Design the bridge through which a ball screw drives the head of a pipetting machine: it sits between two vertical arms whose inner faces must be held 58 mm apart, and a carrier on the ball nut lands on its top face. With the screw axis and that top face as datum, the arms have holes for M5 screws at y ±16 mm, 8 mm down; two shoulder screws with M5 threads stand at x ±21; the nut's 24 mm body reaches up to 14 mm down through the part, and a 3 mm sensor pin passes through it at x 18, y -7, both moving 4 mm. A stalled drive presses 1,300 N down on the top face or pulls as much up through the shoulder screws; there is room from y -24.5 to 22 and for 19 mm of height, inside a closed column, and 150 are made a year.

This is a short beam, 58 x 43 x 16 mm, milled from aluminium and anodised. Its length spaces the arms, so both ends are finished faces.

The nut's body needs a hole in the middle. At 25 mm it leaves 0.5 mm all round, so the nut can't rub as it moves. That leaves 43 - 25 = 18 mm of width where bending is greatest. With all the force at mid-span, 1,300 x 58 / 4 = 18.9 N m, and on 18 x 16 mm this makes 25 MPa, which is low for 6061-T6.

The 16 mm thickness leaves 5.5 mm of metal above and below the M5 threads in the ends, and stays 3 mm short of the room's lower limit. These threads are 15.5 mm deep and pass outside the bore. The shoulder screws' threads go right through from the top face. The sensor pin has a 4.5 mm hole, 0.75 mm clear all round.

CAD program (OpenSCAD, mm):

```openscad
// Nut bracket. The screw axis is at x = y = 0; z = 0 is the underside, so the top face is at z = 16.

$fn = 96;
eps = 0.01;

CLEAR_4 = 4.5;  // clearance hole for M4
SENSOR_BEAM = 11;
ARM_XS = [-34, 34];
PLATE_T = 10;
BRACKET_T = 16;
ARM_INSIDE = ARM_XS[1] - PLATE_T / 2;
BRACKET_BOLTS = [-16, 16];  // y of the bolts in each end
HANGERS = [[-21, 0], [21, 0]];
NUT_BORE = 24.5;
OVERLOAD_FLAG = [ARM_INSIDE - SENSOR_BEAM, -7];

// A hole down from z = 0.
module drill(d, depth) {
    translate([0, 0, -depth])
        cylinder(d = d, h = depth + eps);
}

// A hole through the thickness of the bracket.
module through(point, d) {
    translate([point[0], point[1], BRACKET_T])
        drill(d, BRACKET_T + eps);
}

module bracket() {
    difference() {
        translate([-ARM_INSIDE, -43 / 2, 0])
            cube([2 * ARM_INSIDE, 43, BRACKET_T]);

        through([0, 0], NUT_BORE + 0.5);
        for (point = HANGERS)
            through(point, 5);
        through(OVERLOAD_FLAG, CLEAR_4);

        for (side = [-1, 1], y = BRACKET_BOLTS)
            translate([side * ARM_INSIDE, y, BRACKET_T / 2])
                rotate([0, side * 90, 0])
                    drill(5, 15.5);
    }
}

bracket();
```
